In the nose of a robot arm this part carries two vertical rails, along which a carriage lifts the tool shaft; distances run back from the shaft's axis and sideways from the middle. The rails, 20 mm wide with centres 34 mm to each side, seat on a plane 143 mm back and have M6 threads in their undersides every 60 mm, eight each, and one of them must set the direction while the other can settle; the carriage sweeps a width of 131 mm. Level plates 485 mm apart close both ends with M6 screws 112 and 144 mm back, 73 mm to each side, and the lower one has two 6 mm dowels, 10 mm proud, 128 mm back at the same sides. The drive's peak, 3040 N acting 72 mm from the shaft, bends it by 219 N·m; covers stand 157 mm back and 91 mm to each side, and 300 a year are needed.

A flat 12 mm plate would hold the rails but bend too easily. Flanges 13 mm thick and 38 mm deep along both edges make it a channel and raise its second moment from 23,000 to about 550,000 mm⁴, 24 times as stiff. The peak moment then causes about 14 MPa. The flanges stand 134 mm apart, so the carriage passes with 1.5 mm each side.

I mill it from 6061. A raised land 2 mm high runs between the rails. One rail lies against its edge, and the other has 1 mm of air, so the carriage can set it parallel. The rail screws enter from behind, with their heads sunk 6.5 mm, clear of the cover.

The ends of the flanges take M6 threads. One dowel fits a reamed hole beside the guiding rail. The other fits a slot across the opposite flange, so the dowels' spacing may scatter.

CAD program (FreeCAD, mm):

```python
"""Upright."""

import FreeCAD as App
import Part
from FreeCAD import Vector

UP, DOWN, REAR = Vector(0, 0, 1), Vector(0, 0, -1), Vector(1, 0, 0)
PITCH = {3: 0.5, 4: 0.7, 5: 0.8, 6: 1, 8: 1.25, 10: 1.5, 12: 1.75}  # ISO 261 coarse threads
CLEAR = {3: 3.4, 4: 4.5, 5: 5.5, 6: 6.6, 8: 9, 10: 11, 12: 14}  # ISO 273 clearance holes
SUNK = {4: (8, 4.5), 5: (9.5, 5.5), 6: (11, 6.5)}  # counterbores for ISO 4762 heads


def both(*points):
    """Each point and its mirror image across the robot's middle plane."""
    return [(x, side * y, z) for x, y, z in points for side in (1, -1)]


class Holes:
    """Like holes: their mouths, the way out of the metal, and the depth of the full diameter or the thread."""

    def __init__(self, points, out, d, depth, kind="drill", blind=False, seat=(0, 0)):
        self.points = points
        self.out = out
        self.d = d
        self.depth = depth
        self.kind = kind  # or "tap", "ream"
        self.blind = blind
        self.seat = seat  # counterbore: diameter, depth

    @property
    def pitch(self):
        return PITCH[self.d]

    @property
    def core(self):
        return round(self.d - self.pitch + 0.01, 1)

    @property
    def drilled(self):
        return self.depth + (3 * self.pitch if self.blind and self.kind == "tap" else 0)


def drill(part, *tables):
    """Cuts these holes into the part."""
    for holes in tables:
        inward = holes.out * -1
        for p in holes.points:
            mouth = Vector(*p)
            part = part.cut(Part.makeCylinder(holes.d / 2, holes.depth, mouth, inward))
            if holes.drilled > holes.depth:
                part = part.cut(Part.makeCylinder(holes.core / 2, holes.drilled, mouth, inward))
            if holes.seat[0]:
                part = part.cut(Part.makeCylinder(holes.seat[0] / 2, holes.seat[1], mouth, inward))
    return part


def block(x0, x1, y0, y1, z0, z1):
    return Part.makeBox(x1 - x0, y1 - y0, z1 - z0, Vector(x0, y0, z0))


STROKE = 400
DOWEL_D = 6
DOWEL_L = 20
DOWEL_SLIP = 0.03
LIFT_SHELF = 88
FLOAT = 0.5
LIFT_W = 160
LIFT_BASE_T = 27
RAIL_X = 143
RAIL_Y = 34
RAIL_W = 20
RAIL_PITCH = 60
RAIL_SCREWS = 8
UPRIGHT_X, UPRIGHT_FLANGE, RAIL_SHOULDER = (105, 155), 13, 2
CARRIAGE_T = 51
BUFFER_H = 20
BUFFER_SEAT = (30, 4)
OVERRUN = 1  # from each end of the stroke to its buffers
BUFFER_PROUD = BUFFER_H - BUFFER_SEAT[1]
LIFT_TOP = LIFT_SHELF + LIFT_BASE_T
CARRIAGE_Z = LIFT_TOP + BUFFER_PROUD + OVERRUN + STROKE
TOP_Z = CARRIAGE_Z + CARRIAGE_T + OVERRUN + BUFFER_PROUD
LIFT_H = TOP_Z - LIFT_TOP
UPRIGHT_SCREWS, UPRIGHT_DOWELS = both((112, 73, 0), (144, 73, 0)), both((128, 73, 0))
DOWEL_ROOM, DOWEL_SLOT = DOWEL_L / 2 + 1, [UPRIGHT_DOWELS[1][0] + side * (DOWEL_D + DOWEL_SLIP) / 2 for side in (-1, 1)]  # depth of both; the slot's flanks in x
RAIL_HOLE_Z = [(LIFT_H - RAIL_PITCH * (RAIL_SCREWS - 1)) / 2 + RAIL_PITCH * k for k in range(RAIL_SCREWS)]


def at_z(points, z):
    return [(x, y, z) for x, y, _ in points]


# Rail screws
UPRIGHT_RAILS = Holes(both(*[(UPRIGHT_X[1], RAIL_Y, z) for z in RAIL_HOLE_Z]), REAR, CLEAR[6], UPRIGHT_X[1] - RAIL_X, seat=SUNK[6])
# End screws, dowel
UPRIGHT_ENDS = [
    *[Holes(at_z(UPRIGHT_SCREWS, z), out, 6, 17, "tap", True) for z, out in ((0, DOWN), (LIFT_H, UP))],
    Holes(UPRIGHT_DOWELS[:1], DOWN, DOWEL_D, DOWEL_ROOM, "ream", True),
]
RAIL_LAND = RAIL_W / 2 - RAIL_Y + 2 * FLOAT, RAIL_Y - RAIL_W / 2  # between the rails: only the one at +y lies against it

inside = LIFT_W / 2 - UPRIGHT_FLANGE
upright = block(*UPRIGHT_X, -LIFT_W / 2, LIFT_W / 2, 0, LIFT_H)
upright = upright.cut(block(UPRIGHT_X[0], RAIL_X, -inside, inside, 0, LIFT_H))
upright = upright.fuse(block(RAIL_X - RAIL_SHOULDER, RAIL_X, *RAIL_LAND, 0, LIFT_H)).removeSplitter()
upright = upright.cut(block(*DOWEL_SLOT, -LIFT_W / 2, -inside, 0, DOWEL_ROOM))
upright = drill(upright, UPRIGHT_RAILS, *UPRIGHT_ENDS)

result = upright
Part.show(result)
```
